Cross-member between the two posts of a welded steel mast.

- The posts are 40 x 40 x 2.5 mm tube, parallel, with 162 mm between their inner faces. Two ties join their lower part, 366 mm apart in height.
- Job: keep the posts parallel, and stop one moving fore or aft of the other.
- Load: 24 N m of twist about the mast's length, when only half of the blade on the mast meets mortar.
- Datum: middle of the tie. A sliding stage passes in front, so nothing may stand more than 25 mm forward.
- A small switch bracket is fixed under the lower tie's front edge, 36 to 64 mm to one side of the middle.
- Outdoor and wet use. 400 a year.

The tie has to resist fore-and-aft bending, which calls for depth in that direction. A 40 x 40 x 2.5 mm square tube has about 84,000 mm⁴ there; a 40 x 6 mm flat bar on edge has 720. The 24 N m gives only about 6 MPa, so the tube is chosen for stiffness.

It is also the posts' own section. Both faces come flush, 20 mm forward of the middle, and the ends are welded all round. Above and below, the welds are fillets on the flat of the post's wall. In front and behind, the post's 4 mm corner curves away from the tie's end, by 0.3 mm at the inside of the tie's wall and 4 mm at the outside, so there the weld has to fill that groove.

The piece is sawn square to 162 mm from S235 tube. It needs one hole, 5 mm, in the middle of the underside. With both ends welded shut, heated air would otherwise blow through the last of the weld. Underneath, the hole keeps rain out, and it is clear of the switch bracket.

The model, in CadQuery:

```python
"""Mast tie."""

import cadquery as cq

TUBE, TUBE_WALL, TUBE_R = 40, 2.5, 4
POST_Y = 101
TIE_VENT = 5

length = 2 * (POST_Y - TUBE / 2)
bore = TUBE - 2 * TUBE_WALL

inside = cq.Workplane("XY").box(bore, length, bore).edges("|Y").fillet(TUBE_R - TUBE_WALL)
vent = cq.Workplane("XY", origin=(0, 0, -TUBE / 2)).circle(TIE_VENT / 2).extrude(TUBE_WALL)

tie = (
    cq.Workplane("XY")
    .box(TUBE, length, TUBE)
    .edges("|Y")
    .fillet(TUBE_R)
    .cut(inside)
    .cut(vent)  # it vents the weld
)

result = tie
```
